Design the piece that closes a stator slot after winding and separates the two coils in it, which belong to different phases with up to 310 V between them. The slot lies midway between two teeth 30 degrees apart. Its mouth is 2.9 mm wide; the backs of the pole shoes lie 38.8 mm from the motor axis and the slot's floor 52 mm, both measured along the tooth and lined with 0.25 mm paper. The coils start at 39.9 mm and leave a lane of 2.7 mm between them. The stack is 72 mm long and the coils stand out 8 mm at each end. The piece is pushed in from one end and varnished in place, in a hot winding. A year's need is 120,000.

One T-shaped section does both jobs: the head shuts the mouth and the web parts the phases. Since the section never changes along the slot, it is extruded in PBT with 30% glass and sawn to length.

The head is 0.75 mm thick and about 6 mm wide, so it overlaps each pole shoe by some 1.5 mm and cannot come out toward the rotor. Its two halves slope by 15 degrees to follow the backs of the shoes. It ends 0.1 mm short of where the coils begin.

The web is about 1.2 mm thick in the 2.7 mm lane, which leaves nearly 0.8 mm on each side for pushing it past the wires. It stops 0.1 mm before the liner on the slot's floor. At 88 mm long, the piece reaches the outer ends of the coils, so they stay parted beyond the iron too.

CAD program (CadQuery, mm):

```python
"""Slot wedge."""

import math
import cadquery as cq

SHEET = 0.5
SHEETS = 144
STACK = SHEET * SHEETS
TEETH = 12
TOOTH_TIP = 38.8  # from the axis to the back of the pole shoe
TOOTH_ROOT = 52
LINER = (0.25, 2.5)  # aramid paper: thick, standing out at each end of the stack
WEDGE = (0.75, 7.4, 1.2)  # the head's thickness and where it ends beside the tooth, the web's thickness
INSULATOR_H = 9
COIL_END = INSULATOR_H - 1


def slope(angle):
    return math.tan(math.radians(angle))


SLOT_ANGLE = 180 / TEETH  # from a tooth's middle to a slot's


def slot_middle(x, aside=0):
    """A point on the middle line of the slot beside a tooth, or so far short of it."""
    return (x, x * slope(SLOT_ANGLE) - aside)


def across_slot(flank):
    """A slot's section, with its middle on x, from one half that is given in its tooth's frame."""
    c, s = math.cos(math.radians(SLOT_ANGLE)), math.sin(math.radians(SLOT_ANGLE))
    half = [(x * c + y * s, y * c - x * s) for x, y in flank]
    points = half + [(x, -y) for x, y in half[::-1] if abs(y) > 0.001]
    return cq.Workplane("XY").polyline(points).close()


def wedge_section():
    """A T: its head shuts the slot's mouth behind the liner's lips, and its web stands between the two coils."""
    (t, end, web), face, floor = WEDGE, TOOTH_TIP + LINER[0], TOOTH_ROOT - LINER[0]
    return across_slot([
        slot_middle(face),
        (face, end),
        (face + t, end),
        slot_middle(face + t, web / 2),
        slot_middle(floor - 0.1, web / 2),
        slot_middle(floor - 0.1),
    ])


wedge = wedge_section().extrude(STACK / 2 + COIL_END, both=True)

result = wedge
```
